Controls in a hollow guitar body are fitted and soldered through an opening in the back. This plate closes it.

- The opening is slot-shaped, 160 x 39 mm, in a 5 mm ash back. Datum: its centre, y along its length.
- Four wooden bosses behind the back, at (±27, ±45), take 2 mm countersunk wood screws with 4 mm heads.
- A recess will be routed to suit the plate, up to 200 x 70 mm and 2.5 mm deep.
- Nothing may stand proud: the back rests against the player's clothes and body.
- It must stay flat under a hand or belt buckle, resist sweat, and come off for repairs.
- Quantity: 400 a year.

A flat sheet is enough, since the wood carries it all round. I use 1.5 mm aluminium 5052-H32, laser cut and left bare, since this alloy resists sweat well. The recess then takes only 1.5 mm of the 5 mm back.

The outline repeats the opening's slot shape, 12.5 mm larger all round: 185 x 64 mm. That gives a broad seat and puts the screw centres 5 mm from the edge. Full round ends also suit a routed recess, with no corners to square by hand.

The 2.2 mm screw holes are countersunk at 90° to 4 mm across. This takes 0.9 mm of the thickness, so the heads lie flush and 0.6 mm of straight hole remains beneath.

The part in FreeCAD (millimetres):

```python
"""Access plate."""

import FreeCAD as App
import Part
from FreeCAD import Vector

ACCESS_L = 185
ACCESS_W = 64
ACCESS_T = 1.5
ACCESS_SCREWS = [(x, y) for x in (-27, 27) for y in (-45, 45)]
CLEAR = 2.2
CSK = 4

r = ACCESS_W / 2
y_end = ACCESS_L / 2 - r

outline = Part.Wire([
    Part.LineSegment(Vector(r, -y_end, 0), Vector(r, y_end, 0)).toShape(),
    Part.Arc(Vector(r, y_end, 0), Vector(0, ACCESS_L / 2, 0), Vector(-r, y_end, 0)).toShape(),
    Part.LineSegment(Vector(-r, y_end, 0), Vector(-r, -y_end, 0)).toShape(),
    Part.Arc(Vector(-r, -y_end, 0), Vector(0, -ACCESS_L / 2, 0), Vector(r, -y_end, 0)).toShape(),
])
result = Part.Face(outline).extrude(Vector(0, 0, ACCESS_T))

# 90 degree countersinks open on the bottom face
for x, y in ACCESS_SCREWS:
    result = result.cut(Part.makeCylinder(CLEAR / 2, ACCESS_T + 2, Vector(x, y, -1)))
    result = result.cut(Part.makeCone(CSK / 2, 0, CSK / 2, Vector(x, y, 0)))

Part.show(result)
```
